Deck between the battery and the radio of a probe that stops at 60,000 g. Datum: underside and centre axis, +x toward the antenna.
- Below: a housing face, with a 45.6 mm tower through the centre and eight resin-filled cell pockets, 33.8 mm across, at radius 45.7, every 45° from 22.5°. Wires and fuses lie on the face between radius 41 and 50, up to 3 mm high.
- Eight M3 screws at radius 60.5, every 45° from +x; two 3 mm dowels at (64, ±12).
- Four 4 mm lead grommets at (±46, ±8).
- Above: a radio board of radius 52, with M2.5 screws at radius 33 (50°, 140°, 220°, 310°), and a clamp with M2 screws at (-29.5, ±8.5).
- Antenna foot at (32, 0): 18 mm across, with a 12.9 mm spigot 5 mm long. It pushes down with 18 kN.
- A cover, 109 mm inside and 136 mm outside with a flat at x = 70, must be centred on it.
- Four a year.

The antenna's 18 kN and the foot's 5 mm spigot set the thickness. The deck is 7 mm thick, which leaves 2 mm under the spigot. The housing backs it there only in part; over two cell pockets it rests on resin, which has to be tested. At four a year it is milled from 6061 plate.

Outside radius 54.4 the plate drops to a 4 mm rim. The 3 mm step centres the cover with 0.1 mm a side. The rim follows the cover's outline, 0.5 mm larger, with 1.5 mm rounded edges.

A ring channel in the underside, from radius 39.5 to 51 and 4 mm deep, clears the wires and fuses, and the four lead holes open into it. It stops 1 mm short of the antenna's seat, so the 2 mm of metal under the spigot stays whole.

The bore clears the tower by 0.05 mm a side. Board and clamp screws are tapped straight into the deck, which saves nuts above live cells.

The model, in build123d:

```python
"""Electronics plate. Its underside, the brief's datum, lies at z = 68 here."""

import math
from build123d import *

EDGE, LEAD = 0.3, 0.5  # broken edges, lead-ins
GLUE_GAP = 0.03  # a side, in bonded seats
CLEAR = {1.6: 1.8, 2: 2.2, 2.5: 2.9, 3: 3.4, 4: 4.5}
DOWEL_D = 3
HOUSING_TOP = 68
BULGE_AT, BULGE_CORE_R = (63, 21), 61  # the connector side's corners
TOWER_R = 22.8
TOWER_TOP = 99
SCREW_R, SCREW_ANGLES = 60.5, tuple(range(0, 360, 45))
PLATE_DOWELS = ((64, 12), (64, -12))
LIP_R, LIP_TOP, LIP_ROUND, DECK_R, DECK_TOP = 68.5, 72, 1.5, 54.4, 75
WIRE_WAY, WIRE_HOLE_D, WIRE_HOLE_AT = (39.5, 51), 4, (46, 8)  # a string's plus and minus come up on opposite sides of the tower
WIRE_HOLES = [(i * WIRE_HOLE_AT[0], j * WIRE_HOLE_AT[1]) for i in (-1, 1) for j in (1, -1)]
RADIO_SCREW_R = 33
RADIO_SCREW_ANGLES = (50, 140, 220, 310)
ANTENNA_AT = 32
FOOT_SPIGOT_D = 13
FOOT_SPIGOT_H = 5
CLAMP_X = -29.5
CLAMP_SCREW_Y = 8.5
CLAMP_SCREWS = [(CLAMP_X, y) for y in (-CLAMP_SCREW_Y, CLAMP_SCREW_Y)]


def polar(r, angle):
    return r * math.cos(math.radians(angle)), r * math.sin(math.radians(angle))


def corners(profile):
    """Spells out a profile of (r, z), (r, z, chamfer) and (r, z, 0, radius of the arc that ends there) as (r, z, radius)."""
    out = []
    for k, p in enumerate(profile):
        if len(p) == 3:
            for q in (profile[k - 1], profile[(k + 1) % len(profile)]):
                far = math.dist(p[:2], q[:2])
                out.append((p[0] + (q[0] - p[0]) * p[2] / far, p[1] + (q[1] - p[1]) * p[2] / far, 0))
        else:
            out.append((p[0], p[1], p[3] if len(p) == 4 else 0))
    return out


def drawn(profile, plane=Plane.XZ):
    """The closed sketch of a profile; a positive radius turns anticlockwise."""
    points = corners(profile)
    with BuildSketch(plane) as sketch:
        with BuildLine():
            for a, b in zip(points, points[1:] + points[:1]):
                RadiusArc(a[:2], b[:2], -b[2]) if b[2] else Line(a[:2], b[:2])
        make_face()
    return sketch.sketch


UP = (0, 0, 1)


def outline(r):
    """The aftbody's plan at radius r: a circle with a flat-faced bulge for the connectors."""
    corner, (x, y) = r - BULGE_CORE_R, BULGE_AT
    turn = math.degrees(math.atan2(y, x) + math.acos(BULGE_CORE_R / math.hypot(x, y)))
    nx, ny = polar(1, turn)
    return [(x + corner, -y), (x + corner, y), (x + corner * nx, y + corner * ny, 0, corner), (r * nx, r * ny), (-r, 0, 0, r), (r * nx, -r * ny, 0, r),
            (x + corner * nx, -y - corner * ny), (x + corner, -y, 0, corner)]


def plan(r):
    shape = outline(r)
    return drawn([shape[-1], *shape[1:-1]], Plane.XY)


BLANK_R = 74.5
PLATE_PROFILE = [(TOWER_R + 0.05, HOUSING_TOP, LEAD), (BLANK_R + 0.5, HOUSING_TOP), (BLANK_R + 0.5, LIP_TOP), (DECK_R, LIP_TOP), (DECK_R, DECK_TOP, LEAD),
                 (TOWER_R + 0.05, DECK_TOP, EDGE)]

with BuildPart() as plate:
    revolve(drawn(PLATE_PROFILE), Axis.Z)
    extrude(plan(LIP_R), amount=TOWER_TOP, dir=UP, mode=Mode.INTERSECT)
    fillet([edge for face in plate.faces().filter_by(Plane.XY).sort_by(Axis.Z)[:2] for edge in face.outer_wire().edges()], LIP_ROUND)
    with BuildSketch(Plane.XY.offset(HOUSING_TOP)):  # room for the links between the cells
        Circle(WIRE_WAY[1])
        Circle(WIRE_WAY[0], mode=Mode.SUBTRACT)
    extrude(amount=LIP_TOP - HOUSING_TOP, mode=Mode.SUBTRACT)
    with Locations(Plane.XY.offset(DECK_TOP)):
        with Locations([polar(SCREW_R, a) for a in SCREW_ANGLES]):
            Hole(CLEAR[3] / 2)
        with Locations(*PLATE_DOWELS):
            Hole(DOWEL_D / 2 + 0.05)
        with Locations(*WIRE_HOLES):
            Hole(WIRE_HOLE_D / 2)
        with Locations([polar(RADIO_SCREW_R, a) for a in RADIO_SCREW_ANGLES]):
            Hole(2.5 / 2)
        with Locations(*CLAMP_SCREWS):
            Hole(2 / 2)
        with Locations((ANTENNA_AT, 0)):  # the foot is bedded on the floor of this seat
            Hole(FOOT_SPIGOT_D / 2, FOOT_SPIGOT_H + GLUE_GAP)

result = plate.part
```
